Link the shoulder and elbow drives of a welding robot; 150 a year. Datum: centre of the shoulder output's face, x forward, z toward the elbow, y outward.

- Shoulder output: 140 diameter, six M14 at (0, ±43) and (±29, ±41), 8 mm dowel at (−58, 0). Its 160 mm body begins 6 behind the face, and its 190 mm flange, with screw heads, 13 behind.
- Elbow output: axis at z = 550, face 22 behind the datum, 100 diameter, six M10 at (±34, 0) and (±31, ±22), dowel at (0, −35) from that axis. Its 122 mm body begins 6 behind its own face, and its 145 mm flange, with screw heads, 17 behind.
- Three 26 mm stop buffers on M12 screws, on the inner side: (58, 109), seated 43 behind the datum; (−2, 369) and (63, 462), 59 behind.
- Cables of 16, 12 and 6 mm run up the outer side, protected from knocks. A cover strip lies over them on two 60 mm standoffs, M6 at (0, 178) and (0, 396), seated 27 behind the datum. Two conduit brackets take M6 at (±23, 86), seated 12 outward of the datum, and at (±23, 490), level with it.
- A 16 mm welding lead runs up the inner side on two M5 standoffs at (15, 250) and (15, 320), seated 57 behind the datum.
- Grease ports over the outputs' ways: M8 at (58, 0), M6 at (0, 550) and (0, 585).

Peak torque is 1,030 N m at the shoulder and 412 at the elbow. Stiffness matters more than mass. Our mill stops at 600 mm.

Ductile iron suits a part that must be stiff, takes shocks from the stops and may be heavy. Sand casting with cores gives both reducer rooms and the cranked web without milling them from solid.

The hubs are 226 and 178 wide, so that they close over the reducers' flanges with about 4 mm of room. Between them the arm narrows to 102. There two ribs stand 86 above a 10 mm web, on either side of a channel 53 wide. The ribs carry the bending and shield the cables. If the full 1,030 N m reached the waist, the stress would be about 9 MPa.

Each output sits in a recess 4 deep, which centres it, and the dowel slots are radial. The screws clamp through 22 and 23 mm of iron. Cast bosses carry the buffers' threads.

At 752 long it goes on the long-table machine. That faces both seats and bores them to H7 in one holding.

CAD program (FreeCAD, mm):

```python
"""Lower arm. The origin lies on the shoulder axis (J2), 125 inward of the brief's datum, and y runs inward; J3 is the elbow axis."""

import math
import FreeCAD as App
import Part
from FreeCAD import Vector


def grid(firsts, seconds):
    return [(p, q) for p in firsts for q in seconds]


def shifted(spots, by):
    return [(p + by[0], q + by[1]) for p, q in spots]


def leaned(spots, angle, centre=(0, 0)):
    """Spots (x, z) about a centre, leaned forward by an angle."""
    c, s = math.cos(math.radians(angle)), math.sin(math.radians(angle))
    return [(centre[0] + c * x + s * z, centre[1] - s * x + c * z) for x, z in spots]


ARM_LENGTH = 550  # J2 to J3
ELBOW_OFFSET = 115  # J3 to the forearm line
RAISE = 26
J3_STOPS = (-76, 75 + RAISE)
CENTRE = (0, 0)
J3_ON_ARM = (0, ARM_LENGTH)
LEAD_IN = 0.5  # chamfer of bores and spigots
STOCK = 3  # on cast faces that are machined
DRAFT = 1.5
PITCH = {3: 0.5, 4: 0.7, 5: 0.8, 6: 1, 8: 1.25, 10: 1.5, 12: 1.75, 14: 2, 25: 1.5, 30: 1.5, 33: 2, 36: 2, 50: 3}
CLEAR = {3: 3.4, 4: 4.5, 5: 5.5, 6: 6.6, 8: 9, 10: 11, 12: 13.5, 14: 15.5, 25: 25.5, 30: 30.5}
HUB_DOWEL = (8, 16)
DOWEL_SLIDE = 1  # a dowel that only clocks lies in a slot so much longer than wide, which points at the recess's centre
HUB_REGISTER = 4
TICK = 2  # width and depth of the zero marks; they line up with the lower arm upright and the forearm level
BUFFER, BUFFER_PAD, BUFFER_THREAD = (26, 16), 30, 22  # end stop under an M12 screw, and its boss
J2_GEAR = {"out_d": 140, "out": 43, "out_spots": grid([0], [-43, 43]) + grid([-29, 29], [-41, 41]), "dowel": HUB_DOWEL, "dowel_spot": (-58, 0)}
J3_GEAR = {"out_d": 100, "out": 41, "out_spots": grid([-34, 34], [0]) + grid([-31, 31], [-22, 22]), "dowel": HUB_DOWEL, "dowel_spot": (0, -35)}
DRUM_FACE = -82
J2_BUFFER_R, J2_BUFFER_LEAN, J2_BUFFER_Y = 123, 28, -82  # on the lower arm's inner side
ARM_PARTING = -96
ARM_WIDTHS = [(113, 0), (108, 50), (90, 115), (64, 172), (53, 215), (51, 285), (53, 365), (59, 415), (73, 452), (85, 500), (89, ARM_LENGTH)]  # half width, height
ARM_OUTSIDE = [(-136, 60), (-128, 122), (-109, 175), (-102, 225), (-102, 410), (-109, 455), (-118, 500)]  # y, height
ARM_INSIDE = [(-84, 112), (-68, 200)]
J2_PAD, J3_PAD = (140, -147), (100, -126)  # diameter, y of the face
J2_DISH = (45, 10)
J2_ROOMS, J3_ROOMS = [(198, -115), (166, -121)], [(152, -89), (130, -99)]  # over flange and body of each reducer
RIB_HALF, RIB_TOP, RIB_ENDS, RIB_FEET = 46, -164, (147, 425), (95, 454)
CHANNEL_HALF, CHANNEL_FLOOR, CHANNEL_ENDS = 26.5, -78, (114, 458)
STRIP_Y = -158
STRIP_SPOTS = [(0, 178), (0, 396)]
CHANNEL_DRAINS = grid([-14, 14], [222, 440])
POST = 60  # standoff under the strip
BOSS_D = 18
BRACKET_HOLE = (23, 53)
LOW_BRACKET, HIGH_BRACKET = (-137, 139), (-125, 437)  # y of the feet, height of the bar
LOW_FEET = grid([-BRACKET_HOLE[0], BRACKET_HOLE[0]], [LOW_BRACKET[1] - BRACKET_HOLE[1]])
HIGH_FEET = grid([-BRACKET_HOLE[0], BRACKET_HOLE[0]], [HIGH_BRACKET[1] + BRACKET_HOLE[1]])
J2_PORTS, J3_PORTS = [(58, 0)], [(0, ARM_LENGTH), (0, ARM_LENGTH + 35)]  # grease
J3_BUFFER_Y, J3_BUFFER_PAD, J3_TOUCH = -66, 21, (177, 38)  # how far along the elbow's lower and front edge the buffers meet it
ARM_CLIPS = grid([15], [250, 320])
ELBOW_FRONT = 88
ELBOW_HALF = 62


def point(axis, level, spot=CENTRE):
    p, q = spot
    return Vector(*{"X": (level, p, q), "Y": (p, level, q), "Z": (p, q, level)}[axis])


def rod(axis, d, start, end, spots=(CENTRE,)):
    return [Part.makeCylinder(d / 2, abs(end - start), point(axis, start, spot), point(axis, math.copysign(1, end - start))) for spot in spots]


def cone(axis, d_start, d_end, start, end, spots=(CENTRE,)):
    return [Part.makeCone(d_start / 2, d_end / 2, abs(end - start), point(axis, start, spot), point(axis, math.copysign(1, end - start))) for spot in spots]


def seat(axis, d, mouth, floor, spot=CENTRE):
    """A bore that centres something, with its lead-in."""
    return rod(axis, d, mouth, floor, [spot]) + cone(axis, d + 2 * LEAD_IN, d, mouth, mouth + math.copysign(LEAD_IN, floor - mouth), [spot])


def outline(corners, axis, level):
    """A polygon; a corner's third number rounds it."""
    bends = []
    for before, corner, after in zip(corners[-1:] + corners[:-1], corners, corners[1:] + corners[:1]):
        here = point(axis, level, corner[:2])
        if len(corner) == 2:
            bends.append((here,))
            continue
        r = corner[2]
        back = (point(axis, level, before[:2]) - here).normalize()
        ahead = (point(axis, level, after[:2]) - here).normalize()
        half = back.getAngle(ahead) / 2
        reach = r / math.tan(half)
        middle = here + (back + ahead).normalize() * (r / math.sin(half) - r)
        bends.append((here + back * reach, middle, here + ahead * reach))
    edges = []
    for bend, following in zip(bends, bends[1:] + bends[:1]):
        if len(bend) == 3:
            edges.append(Part.Arc(*bend).toShape())
        edges.append(Part.LineSegment(bend[-1], following[0]).toShape())
    return Part.Wire(edges)


def oblong(p, q, r, y):
    return outline([(p[0], q[0], r), (p[1], q[0], r), (p[1], q[1], r), (p[0], q[1], r)], "Y", y)


def spline(points, way):
    """A curve through points that starts and ends along way."""
    curve = Part.BSplineCurve()
    curve.interpolate(Points=points, InitialTangent=way, FinalTangent=way)
    return curve.toShape()


def new_edges(shape, *parts):
    """The edges of a joined shape that none of its parts had."""
    old = Part.makeCompound([edge for part in parts for edge in part.Edges])
    return [edge for edge in shape.Edges
            if Part.Vertex(edge.valueAt((edge.FirstParameter + edge.LastParameter) / 2)).distToShape(old)[0] > 0.01]


def drilled(d, axis, start, end, spots):
    return rod(axis, d, start, end, spots)


def sunk(d, axis, start, end, spots):
    """A counterbore or spot face."""
    return rod(axis, d, start, end, spots)


def core_size(d):
    """The drill that goes before a tap."""
    return round(d - PITCH[d] + 0.01, 1)


def tapped(d, axis, start, end, spots, through=False):
    holes = rod(axis, d, start, end, spots)
    if not through:
        floor = end + math.copysign(2.5 * PITCH[d], end - start)
        holes += rod(axis, core_size(d), end, floor, spots)
    return holes


def slot(first, last, width, depth):
    """A slot between two centres, sunk along the vector depth."""
    along = (last - first).normalize() * (width / 2)
    across = along.cross(depth).normalize() * (width / 2)
    wire = Part.Wire([
        Part.LineSegment(first + across, last + across).toShape(),
        Part.Arc(last + across, last + along, last - across).toShape(),
        Part.LineSegment(last - across, first - across).toShape(),
        Part.Arc(first - across, first - along, first + across).toShape()])
    return Part.Face(wire).extrude(depth)


def tick(axis, face, way, line):
    first, last = (point(axis, face, spot) for spot in line)
    return slot(first, last, TICK, point(axis, way * TICK))


def hub_slot(gear, axis, face, centre=CENTRE, way=-1):
    """In the link, for the dowel of a reducer's output; way points into the metal."""
    d, length = gear["dowel"]
    at = point(axis, face, shifted([gear["dowel_spot"]], centre)[0])
    slide = (point(axis, face, centre) - at).normalize() * (DOWEL_SLIDE / 2)
    return slot(at - slide, at + slide, d, point(axis, way * (length / 2 + 1)))


def arm_outline(y):
    """The arm's outline at y, drawn in by the draft."""
    less = abs(y - ARM_PARTING) * math.tan(math.radians(DRAFT))
    flank = [(half - less, z) for half, z in ARM_WIDTHS]
    (low, _), (high, _) = flank[0], flank[-1]
    return Part.Wire([
        spline([Vector(x, y, z) for x, z in flank], Vector(0, 0, 1)),
        Part.Arc(Vector(high, y, ARM_LENGTH), Vector(0, y, ARM_LENGTH + high), Vector(-high, y, ARM_LENGTH)).toShape(),
        spline([Vector(-x, y, z) for x, z in flank[::-1]], Vector(0, 0, -1)),
        Part.Arc(Vector(-low, y, 0), Vector(0, y, -low), Vector(low, y, 0)).toShape()])


def hub_room(rooms, mouth, spot):
    """A reducer's room in a hub, as cast."""
    (wide, first), (narrow, second) = rooms
    profile = [(0, mouth + 1), (wide / 2 + 1, mouth + 1), (wide / 2, first, 3), (narrow / 2 + 0.5, first, 3), (narrow / 2, second, 3), (narrow / 2 - 7, second), (narrow / 2 - 8, second + 2), (0, second + 2)]
    return Part.Face(outline(profile, "Z", spot[1])).revolve(Vector(0, 0, spot[1]), Vector(0, 1, 0), 360)


def hub_rooms():
    return [hub_room(J2_ROOMS, ARM_INSIDE[0][0], CENTRE), hub_room(J3_ROOMS, ARM_INSIDE[1][0], J3_ON_ARM)]


def arm_channel():
    """Between the ribs; its floor rises with the web toward the shoulder."""
    (low_y, low_z), (_, high_z), web = *ARM_INSIDE, CHANNEL_FLOOR - ARM_INSIDE[1][0]
    less = (CHANNEL_FLOOR - RIB_TOP + 1) * math.tan(math.radians(DRAFT))
    channel = Part.makeLoft([
        oblong((-CHANNEL_HALF, CHANNEL_HALF), CHANNEL_ENDS, 12, RIB_TOP - 1),
        oblong((less - CHANNEL_HALF, CHANNEL_HALF - less), (CHANNEL_ENDS[0] + less, CHANNEL_ENDS[1] - less), 12 - less, CHANNEL_FLOOR)], True, True)
    channel = channel.makeFillet(5, [edge for edge in channel.Edges if edge.CenterOfMass.y > CHANNEL_FLOOR - 0.01])
    wedge = outline([(low_y + web - 2, low_z), (CHANNEL_FLOOR + 1, high_z + 10), (CHANNEL_FLOOR + 1, low_z)], "X", -2 * CHANNEL_HALF)
    return channel.cut(Part.Face(wedge).extrude(Vector(4 * CHANNEL_HALF, 0, 0)))


POST_Y = STRIP_Y + POST
J2_BUFFERS = leaned([(0, J2_BUFFER_R)], J2_BUFFER_LEAN)
J3_BUFFERS = [*leaned([(-J3_TOUCH[0], ELBOW_OFFSET - ELBOW_HALF - BUFFER[0] / 2)], J3_STOPS[0] - RAISE, J3_ON_ARM), *leaned([(ELBOW_FRONT + BUFFER[0] / 2, J3_TOUCH[1])], J3_STOPS[1] - RAISE, J3_ON_ARM)]
ARM_BUFFERS = [(J2_BUFFER_Y, J2_BUFFERS, BUFFER_PAD), (J3_BUFFER_Y, J3_BUFFERS, J3_BUFFER_PAD)]


def arm_web():
    """The web cranks from the shoulder's plane to the elbow's."""
    low, high = -2 * ARM_WIDTHS[0][0], ARM_LENGTH + 2 * ARM_WIDTHS[-1][0]
    outside = [point("X", 0, spot) for spot in ARM_OUTSIDE]
    inside = [point("X", 0, spot) for spot in ARM_INSIDE]
    up, down = Vector(0, 0, 1), Vector(0, 0, -1)
    over = [outside[-1], Vector(0, outside[-1].y, high), Vector(0, inside[1].y, high), inside[1]]
    under = [inside[0], Vector(0, inside[0].y, low), Vector(0, outside[0].y, low), outside[0]]
    face = Part.Face(Part.Wire([
        spline(outside[:4], up),
        Part.LineSegment(outside[3], outside[4]).toShape(),
        spline(outside[4:], up),
        *[Part.LineSegment(a, b).toShape() for a, b in zip(over, over[1:])],
        spline(inside[::-1], down),
        *[Part.LineSegment(a, b).toShape() for a, b in zip(under, under[1:])]]))
    return face.extrude(Vector(-low, 0, 0)).fuse(face.extrude(Vector(low, 0, 0))).removeSplitter()


def arm_casting():
    outer, inner = [Part.makeLoft([arm_outline(ARM_PARTING), arm_outline(y)], True, True)
                    for y in (ARM_OUTSIDE[0][0] - 4, ARM_INSIDE[1][0] + 4)]
    arm = outer.fuse(inner).common(arm_web())
    # the rim of the outer side, without the level and middle lines where its faces run into each other
    rim = [edge for edge in arm.Edges
           if edge.CenterOfMass.y < ARM_PARTING - 1 and edge.BoundBox.ZLength > 1 and edge.BoundBox.XLength > 1]
    arm = arm.makeFillet(4, rim)

    lean = (ARM_PARTING - RIB_TOP) * math.tan(math.radians(DRAFT))
    ribs = Part.makeLoft([
        oblong((-RIB_HALF - 0.5, RIB_HALF + 0.5), RIB_FEET, 6, ARM_PARTING - 2),
        oblong((lean - RIB_HALF, RIB_HALF - lean), RIB_ENDS, 6, RIB_TOP)], True, True)
    ribs = ribs.makeFillet(3, [edge for edge in ribs.Edges if edge.CenterOfMass.y < RIB_TOP + 0.01])
    joined = arm.fuse(ribs)
    arm = joined.makeFillet(2, new_edges(joined, arm, ribs))
    arm = arm.cut(arm_channel())

    arm = arm.fuse(cone("Y", BOSS_D + 3, BOSS_D, CHANNEL_FLOOR + 1, POST_Y - 2, STRIP_SPOTS))
    arm = arm.fuse(cone("Y", BUFFER_PAD - 4, BUFFER_PAD - 7, CHANNEL_FLOOR + 1, POST_Y, J3_BUFFERS[:1]))
    for y, spots, pad in ARM_BUFFERS:
        arm = arm.fuse(cone("Y", pad + 1, pad, y - 8, y, spots))
    for feet, (y, _) in ((LOW_FEET, LOW_BRACKET), (HIGH_FEET, HIGH_BRACKET)):
        arm = arm.fuse(cone("Y", BOSS_D + 1, BOSS_D, y + 14, y - 2, feet))
    for (d, y), spot in ((J2_PAD, CENTRE), (J3_PAD, J3_ON_ARM)):
        pads = cone("Y", d + 2, d, y + 18, y - STOCK, [spot])
        joined = arm.fuse(pads)
        arm = joined.makeFillet(3, new_edges(joined, arm, *pads))
    arm = arm.cut(cone("Y", J2_DISH[0] + 2, J2_DISH[0] - 2, J2_PAD[1] - STOCK, J2_PAD[1] + J2_DISH[1]))
    for room in hub_rooms():
        arm = arm.cut(room)
    return arm


J2_OUT_Y, J3_OUT_Y = DRUM_FACE - J2_GEAR["out"], -ELBOW_HALF - J3_GEAR["out"]
J3_HUB_SPOTS = shifted(J3_GEAR["out_spots"], J3_ON_ARM)
ARM_HOLES = [
    drilled(CLEAR[14], "Y", J2_PAD[1], J2_OUT_Y, J2_GEAR["out_spots"]), drilled(CLEAR[10], "Y", J3_PAD[1], J3_OUT_Y, J3_HUB_SPOTS),
    tapped(8, "Y", J2_PAD[1], J2_OUT_Y, J2_PORTS, True), tapped(6, "Y", J3_PAD[1], J3_OUT_Y, J3_PORTS, True),
    *[holes for spots, y in ((STRIP_SPOTS, POST_Y), (LOW_FEET, LOW_BRACKET[0]), (HIGH_FEET, HIGH_BRACKET[0]))
      for holes in (sunk(BOSS_D + 4, "Y", y - 2, y, spots), tapped(6, "Y", y, y + 12, spots))],
    tapped(5, "Y", ARM_INSIDE[1][0], CHANNEL_FLOOR, ARM_CLIPS, True), drilled(CLEAR[6], "Y", CHANNEL_FLOOR, ARM_INSIDE[1][0], CHANNEL_DRAINS)]
ARM_INNER_HOLES = [tapped(12, "Y", y, y - BUFFER_THREAD, spots) for y, spots, _ in ARM_BUFFERS]
ARM_SLOTS = [hub_slot(J2_GEAR, "Y", J2_OUT_Y), hub_slot(J3_GEAR, "Y", J3_OUT_Y, J3_ON_ARM)]
ARM_TICKS = [tick("Y", ARM_INSIDE[0][0], -1, grid([J2_ROOMS[0][0] / 2 - TICK, ARM_WIDTHS[0][0] + TICK], [0])),
             tick("Y", ARM_INSIDE[1][0], -1, shifted(grid([0], [J3_ROOMS[0][0] / 2 - TICK, ARM_WIDTHS[-1][0] + TICK]), J3_ON_ARM))]

arm = arm_casting()
for (d, y), spot, gear, rooms, out in ((J2_PAD, CENTRE, J2_GEAR, J2_ROOMS, J2_OUT_Y), (J3_PAD, J3_ON_ARM, J3_GEAR, J3_ROOMS, J3_OUT_Y)):
    arm = arm.cut(rod("Y", d + 4, y - STOCK, y, [spot]))
    arm = arm.cut(rod("Y", rooms[1][0] - 10, out + HUB_REGISTER + 3, out + HUB_REGISTER, [spot]))
    for tool in seat("Y", gear["out_d"], out + HUB_REGISTER, out, spot):
        arm = arm.cut(tool)
for holes in ARM_HOLES + ARM_INNER_HOLES:
    arm = arm.cut(holes)
for tool in ARM_SLOTS + ARM_TICKS:
    arm = arm.cut(tool)

result = arm.removeSplitter()
Part.show(result)
```
